The idler pulley of a small belt track needs a fixed axle that also lets us set belt tension, and each side on its own, so that the belt runs straight.

From the pulley's middle, along the axle: the pulley reaches to 9.3 mm each side and turns on the axle with a bore of 5.14 mm at its middle, which widens to 5.33 at both ends. Side plates from 9.5 to 12 mm hold the axle in slots 5.1 mm wide, with 0.8 mm of travel each way. Outside each plate, to 15.3 mm, a lug offers a notch 3.1 mm wide and a face 4.3 mm from the axle's centre line, on the side toward the other pulley. 

Both belt runs together pull up to 62 N toward that face. The place is wet and gritty. 120,000 a year.

The axle can be its own tensioner: an M3 set screw through each end pushes on the lug's face and draws the axle outward. Turning the two unequally corrects the belt's tracking. The screws lie in the lugs' notches, so the axle can't spin with the pulley.

It is 5 mm ground stainless 303 bar, used at stock diameter, so only the cross holes and the ends are machined, the ends with 0.3 mm chamfers. That leaves 0.14 mm at the pulley's middle and 0.1 in the slots.

The cross holes are 13.8 mm from the middle, in line with the notches. With a length of 33 mm, 1.2 mm of each end shows past its lug, and 1.2 mm of metal stands beyond each hole.

Each screw takes 31 N. The pulley bears on the axle where its bore is narrowest, so the middle bends under 31 x 13.8 = 428 N mm, or 35 MPa, which is light work for this steel.

CAD program (OpenSCAD, mm):

```openscad
// Idler axle.

$fn = 96;

SIDES = [1, -1];
LEAD_IN = 0.3;
IDLER_D = 5;
IDLER_LENGTH = 33;
JACK_D = 3;
JACK_Z = 13.8;

// A round rod of diameter d with a chamfer at both ends.
module chamfered_rod(d, length, chamfer) {
    rotate_extrude()
        polygon([
            [0, -length / 2],
            [d / 2 - chamfer, -length / 2],
            [d / 2, -length / 2 + chamfer],
            [d / 2, length / 2 - chamfer],
            [d / 2 - chamfer, length / 2],
            [0, length / 2]
        ]);
}

difference() {
    chamfered_rod(IDLER_D, IDLER_LENGTH, LEAD_IN);
    for (side = SIDES)
        translate([0, 0, side * JACK_Z])
            rotate([0, 90, 0])
                cylinder(d = JACK_D, h = 2 * IDLER_D, center = true);
}
```
